Needed: the straight bar of a lifting link, 800 a year. Four of these links raise and lower the top of a patient trolley, two on each side, one above the other.

Each bar joins two round sleeves, 32 mm in diameter and 62 mm long, with parallel axes 462 mm apart. The sleeves hold the bearings and are welded to the bar.

The link swings from 7.5° below level to 65.5° above. Its twin stays parallel, with its pivots 150 mm straight below, so at the top of the swing the two centrelines are only 62 mm apart. They must not touch.

The worst load is about 9 kN along the bar, with the top raised and tilted under a 320 kg load. The link is exposed, wiped down daily, and must have no open ends.

The load runs along the bar, so a plain tube is enough: 40 × 30 × 3 mm S355, sawn, coped, welded and powder coated.

The section has about 370 mm², so 9 kN gives roughly 24 MPa. The upper bars are pushed, but their buckling load over 462 mm is hundreds of kilonewtons. Stiffness and welding therefore decide the size more than strength does.

The 30 mm side stands upright. With the centrelines 62 mm apart, that leaves 32 mm between the two bars at full height. The 40 mm side lies along the sleeve and gives a long weld on its 62 mm length.

Both ends are coped to the sleeve's 32 mm diameter. The tube is cut 446 mm long, so its upper and lower walls reach to 8 mm from each sleeve's axis and wrap part of the way round it. The sleeves then close the ends.

CAD program (CadQuery, mm):

```python
"""Link bar."""

import cadquery as cq

LINK = (40, 30, 3)  # w, h, wall
CORNER = 1.5  # inside corner radius of every tube
SIDES = (-1, 1)
SLEEVE_D = 32
COPE_BACK = 8  # a coped tube ends this far short of the sleeve's axis
LEVER_L = 462


def centred_tube(section, length):
    """A sawn tube along x."""
    w, h, wall = section
    outside = cq.Workplane("XY").box(length, w, h).edges("|X").fillet(wall + CORNER)
    inside = (
        cq.Workplane("XY")
        .box(length, w - 2 * wall, h - 2 * wall)
        .edges("|X")
        .fillet(CORNER)
    )
    return outside.cut(inside)


copes = (
    cq.Workplane("XZ")
    .pushPoints([(s * LEVER_L / 2, 0) for s in SIDES])
    .circle(SLEEVE_D / 2)
    .extrude(LINK[0], both=True)
)

bar = centred_tube(LINK, LEVER_L - 2 * COPE_BACK).cut(copes)

result = bar
```
